Cover the 115 V terminals on the side of a hot pump boiler. Depths are from the face of the terminal bracket, heights from the boiler's lower edge, sideways from the centre line, left positive.

The bracket is 34 mm wide, from 17 to 83 mm high; below 30 mm it narrows to a tongue 27 mm wide. Live screws stand out 13 mm. Two welded M5 studs, at (10, 78) and (−10.5, 36), have seats for the cover 18 mm out. A cord clamp with 1/2 inch conduit thread enters from the front at (0, 61). An M8 cable gland enters from the left, 64 mm high and 9.5 mm out.

Two heater leads leave the boiler wall at 12.7 mm height, below the bracket, and must be covered on their way up. That wall is round; its axis lies 48.5 mm behind the bracket face, and a nameplate on it reaches 45.45 mm radius. The bracket may reach 230 °C. 400 a year.

At 230 °C and next to live parts I want a metal box, and at 400 a year a folded one needs no tool. It is a single blank of 1 mm 304, laser cut and bent, with the tabs of its ends spot welded inside the sides.

The box is 38 mm wide and 79 mm high. Its inside rests on the seats at 18 mm, 5 mm clear of the live screws. The sides are 16.5 mm deep and stop 2.5 mm short of the bracket.

The lower end runs on as a trough, 24 mm deep, under the heater leads. Its sides are 9 mm high and pass just below the bracket. An arc of 45.8 mm radius fits it round the boiler, 0.35 mm clear of the nameplate.

Stud holes are 6.6 mm, so the M5 studs may be a little out of place. A 22.2 mm hole takes the cord clamp, an 8.3 mm hole the gland.

CAD program (build123d, mm):

```python
"""Terminal cover. One folded blank. The tabs of its ends are spot welded inside its sides; the lower end runs on as a trough for the leads.

x runs from the cover's front, 19 mm out from the bracket face, back towards the boiler; z runs up from the cover's lower end,
7.5 mm above the boiler's lower edge. WEB_X and BOX_X are places from the boiler's axis."""

from build123d import *

THIN = 1
SLIP = 0.1  # gap between each end tab and the side that it is welded to
M6_CLEAR = 6.6
WEB_X = -48.5
BOX_X, BOX_W, BOX_Z, BOX_H, BOX_DEEP, BOX_TAB, TROUGH, TROUGH_R = -67.5, 38, 7.5, 79, 16.5, 9, 24, 45.8
TOP_STUD = (10, 78)
MID_STUD = (-10.5, 36)
SPOTS, SPOT_D, SPOT_DEEP = [(7, 74.5), (5, 5.5), (11.5, 5.5)], 4, 0.15  # spot welds, (x, z) on the cover's sides
ENTRY_OUT = 9.5
ENTRY_Z = 64
ENTRY_HOLE = 8.3
CORD_Z = 61
KNOCKOUT = 22.2  # for a 1/2 inch conduit fitting
COVER_OUT = WEB_X - BOX_X


def strip(plane, points, t, radius=None):
    """Section of bent sheet; the points run anticlockwise round its outside."""
    with BuildSketch(plane) as sketch:
        with BuildLine():
            FilletPolyline(*points, radius=(radius or t) + t)
            offset(amount=t, side=Side.LEFT)
        make_face()
    return sketch.sketch


def disc(d, z0, z1, mode=Mode.ADD):
    with Locations((0, 0, (z0 + z1) / 2)):
        Cylinder(d / 2, abs(z1 - z0), mode=mode)


def bore(d, z0, z1):
    disc(d, z0, z1, Mode.SUBTRACT)


y, bend, tab = BOX_W / 2, 2 * THIN, BOX_W / 2 - THIN - SLIP
with BuildPart() as p:
    sides = strip(Plane.XY.offset(bend), [(BOX_DEEP, y), (0, y), (0, -y), (BOX_DEEP, -y)], THIN)
    extrude(sides, BOX_H - 2 * bend, dir=(0, 0, 1))
    ends = strip(Plane.XZ, [(BOX_DEEP, BOX_H), (0, BOX_H), (0, 0), (TROUGH, 0)], THIN)
    extrude(ends, tab - bend, both=True)
    top = strip(Plane.YZ.offset(bend), [(tab, BOX_H - BOX_TAB), (tab, BOX_H), (-tab, BOX_H), (-tab, BOX_H - BOX_TAB)], THIN)
    extrude(top, BOX_DEEP - bend, dir=(1, 0, 0))
    trough = strip(Plane.YZ.offset(bend), [(-tab, BOX_TAB), (-tab, 0), (tab, 0), (tab, BOX_TAB)], THIN)
    extrude(trough, TROUGH - bend, dir=(1, 0, 0))
    with Locations((-BOX_X, 0)):
        bore(2 * TROUGH_R, 0, THIN)
    with Locations(Plane.YZ), Locations((0, -BOX_Z)):
        with Locations(TOP_STUD, MID_STUD):
            bore(M6_CLEAR, 0, THIN)
        with Locations((0, CORD_Z)):
            bore(KNOCKOUT, 0, THIN)
    with Locations(Plane.XZ):
        with Locations((COVER_OUT - ENTRY_OUT, ENTRY_Z - BOX_Z)):
            bore(ENTRY_HOLE, -y, THIN - y)
        with Locations(*SPOTS):
            bore(SPOT_D, y - SPOT_DEEP, y)
            bore(SPOT_D, -y, SPOT_DEEP - y)

result = p.part
```
